Six of these lock a starter's one-way clutch. Each is wedged between a hard race, 26.95 mm in diameter, and a ramp in the gear around it. The ramps will be shaped to suit your roller, but nothing of it may reach beyond a 40 mm circle about the race's axis. Between the end walls there is 20.4 mm.

In the worst kick-back each roller is squeezed with 18.5 kN. Keep the contact pressure on the race under 4,200 MPa. When the engine runs ahead, the rollers slip on the race in grease, held lightly by a spring. The clutch is never opened again. We need 600,000 a year.

Contact pressure settles the size. A 6 mm roller is the largest whole size inside the 40 mm circle. It is 20 mm long, which leaves 0.4 mm of end play, and its ends are rounded by 0.4 mm so that they don't dig in. On the remaining 19.2 mm, 18.5 kN gives 3,760 MPa. A 5 mm roller would reach about 4,060 MPa and leave only 3 %.

The steel is 100Cr6, hardened through to 61 HRC, because the pressure reaches well below the surface of so small a part. At 600,000 a year the blanks are cropped and headed from wire, then ground centreless and on both ends.

The part in FreeCAD (millimetres):

```python
"""Roller."""

import FreeCAD as App
import Part
from FreeCAD import Vector

ROLLER_D = 6
ROLLER_L = 20
ROLLER_CORNER = 0.4


roller = Part.makeCylinder(ROLLER_D / 2, ROLLER_L)
rims = [e for e in roller.Edges if isinstance(e.Curve, Part.Circle)]
result = roller.makeFillet(ROLLER_CORNER, rims)

Part.show(result)
```
